This is the rope drum of a servo hoist, 300 a year. It turns at 60 rpm and should lift at about 30 m/min, with up to 1,890 N on a 5 mm stainless rope. The travel is 1,750 mm, and three turns must always stay on. The rope ends in a swaged stop 11 mm across and 12 mm long, which must hook in by hand and not come loose when the rope goes slack. A drive disc enters from one end: its rim is 139.85 mm across and 10 mm thick, with six M6 screws on a 124 mm circle, and a 48 mm hub passes on through. The side plates are 80 mm apart, and fixed guards stand 88.1 mm from the axis to keep the rope in place.

Speed sets the diameter. With the rope's centre on 170 mm, one turn winds 534 mm, which is 32 m/min at 60 rpm. That is 34 rope diameters, gentle on the rope, and its outside stays about 0.6 mm inside the guards, too little for it to jump a groove.

The travel needs 3.3 turns and three stay on. At 6 mm pitch that takes some 38 mm, and the drum is 68.5 mm long. The groove is 2 mm deep and cut like a thread.

I turn it from thick C45 tube. The 140 mm bore centres the disc, and a 10 mm web, open to 108 mm for the hub, takes the six screws. They carry 1,890 × 0.085 = 160 N m. Below the groove, 12.5 mm of wall remains.

The rope's stop enters a 12 mm hole and slides along a 6.35 mm slot that it cannot pull through. An M5 set screw across the slot then shuts it in. At the slot's other end the rope turns down some 90 degrees from the groove's floor. A square edge there could cut its wires, so I round it to a 3 mm radius, smooth off the small steps that this leaves in the groove's flanks, and polish it.

CAD program (build123d, mm):

```python
"""Drum. Its axis is z and y is up; z = 0 is midway between the side plates, where the disc bears on the web."""

import math
from types import SimpleNamespace as Sizes
from build123d import *

DRUM = Sizes(pitch_d=170, d=169, start=-30, end=38.5, bore=140, play=0.15, web_bore=108, web=10, circle=124,
             lead=6, depth=2, floor=2.9, turns=5.1, anchor=12, slot=6.35, slot_ends=(-18, 3.5))  # a keyhole takes the rope's stop
KEYHOLE_SCREW = Sizes(d=5, length=16, at=(-6, 75))  # a set screw across the keyhole's slot shuts the rope in
SLOT_EDGE = Sizes(r=3, play=0.05)  # the rope turns down over it; the play leaves a faint crease at wall and floor, and the channel's end a step of up to 0.4 mm in each flank of the groove: all are smoothed off and polished
PITCH = {3: 0.5, 4: 0.7, 5: 0.8, 6: 1, 8: 1.25, 10: 1.5, 12: 1.75, 16: 2, 20: 2.5}
DOWN = (Align.CENTER, Align.CENTER, Align.MAX)


def polar(radius, degrees):
    return radius * math.cos(math.radians(degrees)), radius * math.sin(math.radians(degrees))


def circle_of(diameter, count, start=0):
    return [polar(diameter / 2, start + 360 * k / count) for k in range(count)]


def on_top(points, z):
    return [(x, y, z) for x, y in points]


def half_section(outside, inside=()):
    """Half of a turned piece, from steps (diameter, from, to) less bores of the same form."""
    with BuildSketch(Plane.XZ) as sketch:
        for steps, mode in ((outside, Mode.ADD), (inside, Mode.SUBTRACT)):
            for d, z0, z1 in steps:
                with Locations((0, z0)):
                    Rectangle(d / 2, z1 - z0, align=Align.MIN, mode=mode)
    return sketch.sketch


def profile(points, plane=Plane.XZ):
    with BuildSketch(plane) as sketch:
        with BuildLine():
            Polyline(*points, close=True)
        make_face()
    return sketch.sketch


def rims(part, *circles):
    """The round edges about z that have these (diameter, height)."""
    return [e for e in part.edges().filter_by(GeomType.CIRCLE) if math.hypot(e.arc_center.X, e.arc_center.Y) < 1e-3
            and any(abs(2 * e.radius - d) < 1e-3 and abs(e.arc_center.Z - z) < 1e-3 for d, z in circles)]


def drilled(places, d, depth):
    with Locations(*places):
        Cylinder(d / 2, depth, align=DOWN, mode=Mode.SUBTRACT)


def tapped(places, d, depth, pitch=None):
    """Blind threads; the core hole runs three pitches deeper."""
    pitch = pitch or PITCH[d]
    drilled(places, d, depth)
    drilled(places, d - pitch, depth + 3 * pitch)


DRUM_SCREWS = circle_of(DRUM.circle, 6)
ANCHOR_Z = DRUM.turns * DRUM.lead
ANCHOR_TURN = round(360 * (DRUM.turns % 1))
KEYHOLE = Rot(0, 0, ANCHOR_TURN)  # the keyhole lies on this frame's y axis
KEYHOLE_SCREW_AT = KEYHOLE * Pos(*KEYHOLE_SCREW.at, DRUM.end)
GROOVE_START = -6 * DRUM.lead - DRUM.lead / 4  # the groove passes the top of the drum at z = 0

d, flank_run = DRUM, math.tan(math.radians(30))
floor, rise = d.d / 2 - d.depth, d.depth + 0.4
with BuildPart(mode=Mode.PRIVATE) as groove:
    with BuildLine():
        turn = Helix(d.lead, d.lead, floor)
    sweep(profile([(floor, -d.floor / 2), (floor + rise, -d.floor / 2 - rise * flank_run),
                   (floor + rise, d.floor / 2 + rise * flank_run), (floor, d.floor / 2)]), turn, is_frenet=True)
with BuildPart() as drum:
    revolve(half_section([(d.d, d.start, d.end)], [(d.bore, d.start, -d.web), (d.web_bore, -d.web, 0), (d.bore, 0, d.end)]))
    chamfer(rims(drum, (d.bore, d.end)), 1)
    for k in range(math.ceil((d.end - GROOVE_START) / d.lead) + 1):
        with Locations((0, 0, GROOVE_START + k * d.lead)):
            add(groove.part, mode=Mode.SUBTRACT)
    with BuildSketch(Plane(KEYHOLE * Location(Plane.XZ.offset(-d.d / 2)))):
        with Locations((sum(d.slot_ends) / 2, ANCHOR_Z)):
            SlotCenterToCenter(d.slot_ends[1] - d.slot_ends[0], d.slot)
        with Locations((d.slot_ends[0], ANCHOR_Z)):
            Circle(d.anchor / 2)
    extrude(amount=(d.d - d.web_bore) / 2, mode=Mode.SUBTRACT)
    # A round channel, a little narrower than the slot, leads the rope from the groove's floor down into the slot's end
    e, half = SLOT_EDGE, d.slot / 2 - 2 * SLOT_EDGE.play
    edge_x, reach = d.slot_ends[1] + d.slot / 2 + e.r - e.play, floor - e.r + e.play
    lean = math.degrees(math.asin(edge_x / reach))  # the floor's slope there
    centre = polar(reach, 90 - lean)
    with BuildSketch(Plane(KEYHOLE * Location(Plane.XZ.offset(-centre[1])))):
        with Locations((edge_x - e.r - half, ANCHOR_Z)):
            Circle(half)
    revolve(axis=Axis((KEYHOLE * Pos(*centre)).position, (0, 0, -1)), revolution_arc=90 + lean, mode=Mode.SUBTRACT)
    drilled(on_top(DRUM_SCREWS, 0), 6, d.web)
    tapped([KEYHOLE_SCREW_AT], KEYHOLE_SCREW.d, KEYHOLE_SCREW.length + 1.5)

result = drum.part
```
